In a robot's wrist, a vertical air cylinder turns the tool through 90° by way of a toothed bar. Design that bar. Datum: the pinion's axis. The pinion has 40 teeth of module 1.5 and is 19.8 mm wide, so the bar travels 47.1 mm. Only a sector of thirteen teeth is left of it, on a hub of 27 mm diameter; in the upper position the sector lies in front of the axis and above it, and ends 7 mm below and 7 mm behind it. The piston rod comes from above, 15 mm in front of the axis. It is 20 mm thick with an M10 thread in its end, which is 73.5 mm above the axis in the upper position. The rod's axis should settle within 0.25 mm of its place on the bar, since the cylinder can shift only 0.5 mm to suit. A fixed hard-anodised guide stands 37.05 mm in front of the axis, and a second such face 8 mm behind it; the parts beside the bar leave 20 mm between them. The tool's holder turns with the pinion, and its crossbar passes close under the bar's foot: in the upper position the crossbar's inner face is 52 mm in front of the axis, and reaches from 20 mm below it to 14 mm above. The rod pushes with up to 1.18 kN, millions of times, with grease.

The rod's axis and the pitch line are 15 mm apart, so the push also tries to tilt the bar: 1180 × 0.015 = 17.7 N m. The rod shouldn't have to take that. I give the bar a head that reaches back to the second guide face, so the part has the shape of an inverted L. It runs with 0.05 mm of play in front and 0.1 mm behind.

The toothed leg is 19 mm wide and 8.5 mm thick, with twelve whole tooth gaps and one flank of a thirteenth at its foot, enough for the 47.1 mm of travel. At 1.18 kN the tooth root sees about 1180/(19 × 1.5 × 0.4) = 104 N/mm², which suits C45. It is milled from a block and drilled before the teeth are cut.

Under the rod the head is notched to a 5 mm web, so the head of an M10 screw lies inside the bar's height. The hole is 10.5 mm, not the usual 11 mm, and so keeps the rod within 0.25 mm.

CAD program (build123d, mm):

```python
"""Rack, in its upper position. The pinion's axis runs along x at y = -256, z = 184; the front is toward -y, and z is up."""

import math
from collections import Counter
from build123d import *

X, Y, Z = Vector(1, 0, 0), Vector(0, 1, 0), Vector(0, 0, 1)
CUT = Mode.SUBTRACT
PITCH = {3: 0.5, 4: 0.7, 5: 0.8, 6: 1.0, 8: 1.25, 10: 1.5}
CLEAR = {3: 3.4, 4: 4.5, 5: 5.5, 6: 6.6, 8: 9, 10: 11}
COUNTERBORE = {4: 8, 5: 10, 6: 11, 8: 14}
GUIDE = {  # ball guides HGH20CA and HGH15CA
    20: dict(rail=(20, 17.5), seat=9, counterbore=9.5, hole=6, block=(77.5, 44, 30), steel=50.5, holes=(36, 32), screw=5, thread=6, nipple=(8, 12, 24)),
    15: dict(rail=(15, 15), seat=9.7, counterbore=7.5, hole=4.5, block=(61.4, 34, 28), steel=39.4, holes=(26, 26), screw=4, thread=5, nipple=(5, 5.3, 20))}
RAM_Y = (-128, 879)
HEAD_Y = (-148, RAM_Y[0])
STAGE_Y = (-214, HEAD_Y[0] - GUIDE[20]["block"][2])
ARM_Y = (-300, STAGE_Y[0] - GUIDE[15]["block"][2])
ARM_MID = sum(ARM_Y) / 2
WRIST_Y = (-298, -238)
PIVOT_Y = -256
PIVOT_Z = 184
MODULE = 1.5
PINION_TEETH = 40
BACKLASH = 0.1
PINION_R, RACK_PITCH = MODULE * PINION_TEETH / 2, math.pi * MODULE
RACK_WIDTH = 19
RACK_BACK = -293
RACK_Z = (PIVOT_Z - 4, 257.5)
RACK_GAPS = 13
RACK_HEAD, RACK_WEB, RACK_NOTCH = 11, 5, 12  # the head slides between guide and back, and spares the piston rod the rack's offset
RACK_HOLE, HEAD_PLAY = 10.5, 0.1  # ISO 273 fine, so that the rack sits nearer the rod's axis than the cylinder can float; the head's play at the back
BACK_Y = (-248, WRIST_Y[1])


def at(point, way=Z, side=None):
    """A place with its z along way and its x along side."""
    return Location(Plane(point, x_dir=side, z_dir=way))


def flank(x):
    """Sketch in y, z; extrudes toward +x."""
    return Plane((x, 0, 0), x_dir=Y, z_dir=X)


def outline(corners):
    """A face through corners (u, v) or (u, v, radius)."""
    points, ends = [Vector(*c[:2]) for c in corners], []
    for k, (corner, p) in enumerate(zip(corners, points)):
        a, b = (points[k - 1] - p).normalized(), (points[(k + 1) % len(points)] - p).normalized()
        r, half = sum(corner[2:]), math.acos(a.dot(b)) / 2
        ends.append([p + a * r / math.tan(half), p + (a + b).normalized() * (r / math.sin(half) - r), p + b * r / math.tan(half)] if r else [p])
    edges = []
    for before, end in zip(ends[-1:] + ends, ends):
        edges += [Edge.make_line(before[-1], end[0])] if (before[-1] - end[0]).length > 1e-6 else []
        edges += [Edge.make_three_point_arc(*end)] if len(end) > 1 else []
    face = Face(Wire(edges))
    return face if face.normal_at().Z > 0 else -face


def rods(points, way, d, length, mode=Mode.ADD):
    """Round bosses or holes that start at points and run along way."""
    with Locations(*[at(p, way) for p in points]):
        Cylinder(d / 2, length, align=(Align.CENTER, Align.CENTER, Align.MIN), mode=mode)


def threads(points, way, d, depth, through=False):
    """Tapped holes along way; a blind one has its core drilled three pitches deeper."""
    rods(points, way, d, depth, CUT)
    if not through:
        rods(points, way, d - PITCH[d] if d != 8 else 6.8, depth + 3 * PITCH[d], CUT)


def countersinks(points, way, d, depth):
    """Clearance holes with a seat for ISO 10642 heads."""
    rods(points, way, CLEAR[d], depth, CUT)
    with Locations(*[at(p, way) for p in points]):
        Cone(1.12 * d + 0.1, CLEAR[d] / 2, 1.12 * d + 0.1 - CLEAR[d] / 2, align=(Align.CENTER, Align.CENTER, Align.MIN), mode=CUT)


class Screws:
    """A set of like screws: the body that carries them, the way their heads face, and where the heads bear."""

    KINDS = {"cap": ("ISO4762", "Cap screw"), "button": ("ISO7380", "Button screw"), "sunk": ("ISO10642", "Countersunk screw"), "hex": ("ISO4017", "Hexagon bolt")}
    sets, counts = [], Counter()

    def __init__(self, kind, d, length, body, way, seats):
        self.kind, self.d, self.length, self.body, self.way, self.seats = kind, d, length, body, way, [Vector(p) for p in seats]
        self.bought, self.name = (f"{word} M{d}x{length}" for word in self.KINDS[kind])
        self.copies = [f"{self.name}-{self.counts[self.name] + k + 1}" for k in range(len(seats))]
        self.counts[self.name] += len(seats)
        self.sets.append(self)

    def below(self, depth):
        return [p - self.way * depth for p in self.seats]

    def clear(self, sink=0):
        """Their clearance holes, counterbored by sink."""
        if self.kind == "sunk":
            return countersinks(self.seats, -self.way, self.d, self.length)
        rods(self.seats, -self.way, CLEAR[self.d], self.length, CUT)
        if sink:
            rods(self.seats, self.way, COUNTERBORE[self.d], sink, CUT)

    def tap(self, through=0):
        """Their tapped holes: blind, or through as far below the heads as given."""
        threads(self.seats, -self.way, self.d, through or self.length + math.ceil(2 * PITCH[self.d]), bool(through))

    def step(self):
        return put(*self.copies, way=self.way, travel=self.length + 12)


def put(*copies, way=Z, travel=60):
    return {"put": list(copies), "from": [round(v, 4) for v in way], "travel": travel}


S = Screws
RACK_SCREW = S("button", 10, 16, "rack", -Z, [(0, ARM_MID, RACK_Z[1] - RACK_WEB)])


def rack_blank():
    """A bar with a head for the piston rod; the screw's head lies in its notch."""
    (z0, z1), tip, notch, rear = RACK_Z, PIVOT_Y - PINION_R + MODULE, ARM_MID + RACK_NOTCH, BACK_Y[0] - HEAD_PLAY
    return outline([(RACK_BACK, z0, 4), (tip, z0), (tip, z1 - RACK_WEB, 3), (notch, z1 - RACK_WEB, 3), (notch, z1 - RACK_HEAD), (rear, z1 - RACK_HEAD, 1), (rear, z1, 1), (RACK_BACK, z1, 1)])


pitch, line, lean = RACK_PITCH, PIVOT_Y - PINION_R, math.tan(math.radians(20))
tip, root, half = line + MODULE, line - 1.25 * MODULE, pitch / 4 + BACKLASH / 4
with BuildPart() as rack:
    with BuildSketch(flank(-RACK_WIDTH / 2)):
        add(rack_blank())
        for z in (PIVOT_Z + k * pitch for k in range(-1, RACK_GAPS - 1)):
            Polygon((root, z + half + (root - line) * lean), (root, z - half - (root - line) * lean), (tip, z - half - MODULE * lean), (tip, z + half + MODULE * lean), align=None, mode=CUT)
    extrude(amount=RACK_WIDTH)
    rods(RACK_SCREW.seats, Z, RACK_HOLE, RACK_WEB, CUT)

result = rack.part
```
